One bracket ties the lower end of a hand dryer's blower to its wall plate and carries the electrics. Origin: wall, centre line, cover's underside; x sideways, d from the wall, z up.

- Air outlet: its ears are screwed from below at x ±62, d 52, underside z 110. Between them it is 104 mm wide, below z 88 only 98 mm, with its floor at z 60. Above z 94 only an arm under each ear is left, d 40 to 64; beside the arms stands the blower's housing, 99 mm wide at z 101. Two bosses, 7 mm across, hang from it at x ±34, d 63. Its nozzle duct, 93 mm wide, goes down from the floor, with its rear face at d 72.5.
- Wall plate tabs: inner faces at x ±55, M4 screws pointing inward at d 14, z 101.
- Control module: hangs below z 56, M3 screws at x −45.5, d 12.5 and x 45.5, d 49.5.
- Terminal strip on the right side: M2.5 at d 50 and 58, z 80.
- Cable clamp, same side: M3 at d 20 and 36, z 74.
- Loads: 37 N down from air pressure, 100 N cable pull.
- Humid air; must conduct to earth.
- 10,000 a year.

All the fixing points lie around a box-shaped outlet, so the bracket is a U of sheet that wraps under it, with two ears turned outward. Galvanised steel conducts to earth and stands damp air. At 10,000 a year a progressive die makes it, with all bends parallel.

The 1.21 mm legs are 107 mm apart inside, about 1.5 mm clear of the outlet on each side. Outside they measure 109.4 mm and slide between the plate's tabs with 0.3 mm a side. The web runs 3 mm below the outlet's floor, and a cut-out 78 mm wide in its front edge clears the two bosses.

Thin sheet holds few threads. The M3 and M2.5 holes therefore have drawn collars, which make the M3 threads 2.3 mm long, more than four turns. The M4 points take clinch nuts. These stand 2 mm inward from the legs, where the outlet is cut away and the blower's housing leaves 4 mm.

The cable pull acts in the plane of the right leg, which is 64 mm wide across the pull and hardly feels 100 N.

The part in CadQuery (millimetres):

```python
"""Outlet bracket. Origin: wall, centre line, web's upper face, which is 57 mm above the cover's underside; x to the right, y = -d, z up."""

import cadquery as cq

T, BEND_R = 1.21, 1.5
TAB_HOLE_Y = -14
CHEEK_Z = 101
COLLAR_H, CLINCH_HOLE = {2.5: 0.9, 3: 1.1}, {4: 5.4, 5: 6.4}  # tapped collars and holes for clinch nuts, by thread
AXIS_Y = -52
JOINT_Z = 90
PAN_H = 30
WEB_Z, EAR_Z, LEG_X, EAR_X, BRACKET_Y = JOINT_Z - PAN_H - 3, 110, 53.5, 62, (-69.5, -5.5)
STRIP_Y = -54
STRIP_Z = 80
POLE_PITCH = 8
CLAMP_Y = -28
CLAMP_Z = 74
CLAMP_PITCH = 16
CONTROL_Y = -31
CONTROL_SCREWS = [(-45.5, -18.5), (45.5, 18.5)]
HANGER_SCREWS = [(-34, -63), (34, -63)]


def collars(body, plane, thread, points):
    """Tapped collars, standing on the sheet."""
    sheet = cq.Workplane(plane).pushPoints(points)
    body = body.union(sheet.circle((thread + T) / 2).extrude(COLLAR_H[thread]))
    return body.cut(sheet.circle(thread / 2).extrude(T + 0.5, both=True))


ear, tip, out, (front, rear) = EAR_Z - WEB_Z, EAR_X + 7, LEG_X + T, BRACKET_Y
right = cq.Plane((LEG_X, 0, -WEB_Z), (0, 0, 1), (-1, 0, 0))

bracket = (
    cq.Workplane("XZ", origin=(0, rear, 0))
    .polyline([
        (-tip, ear), (-LEG_X, ear), (-LEG_X, 0), (LEG_X, 0), (LEG_X, ear), (tip, ear),
        (tip, ear - T), (out, ear - T), (out, -T), (-out, -T), (-out, ear - T), (-tip, ear - T),
    ])
    .close()
    .extrude(rear - front)
)

# inside and outside of every bend
for side in (-1, 1):
    for x, z, r in [
        (LEG_X, 0, BEND_R),
        (out, -T, BEND_R + T),
        (out, ear - T, BEND_R),
        (LEG_X, ear, BEND_R + T),
    ]:
        bend = cq.selectors.NearestToPointSelector((side * x, (front + rear) / 2, z))
        bracket = bracket.edges("|Y").edges(bend).fillet(r)

# room for the outlet's bosses
bracket = bracket.cut(cq.Workplane(origin=(0, front, 0)).box(2 * HANGER_SCREWS[1][0] + 10, 25, 10))

# the corners of the sheet's outline
bracket = bracket.edges("|Z").filter(lambda e: abs(e.Length() - T) < 1e-3).fillet(2)

bracket = bracket.cut(
    cq.Workplane().pushPoints([(-EAR_X, AXIS_Y), (EAR_X, AXIS_Y)]).circle(4.5 / 2).extrude(EAR_Z)
)
bracket = collars(bracket, cq.Plane.XY(), 3, [(x, CONTROL_Y - y) for x, y in CONTROL_SCREWS])
bracket = bracket.cut(
    cq.Workplane("YZ")
    .center(TAB_HOLE_Y, CHEEK_Z - WEB_Z)
    .circle(CLINCH_HOLE[4] / 2)
    .extrude(EAR_X, both=True)
)
bracket = collars(bracket, right, 3, [(CLAMP_Z, CLAMP_Y + s * CLAMP_PITCH / 2) for s in (-1, 1)])
bracket = collars(bracket, right, 2.5, [(STRIP_Z, STRIP_Y + s * POLE_PITCH / 2) for s in (-1, 1)])

result = bracket
```
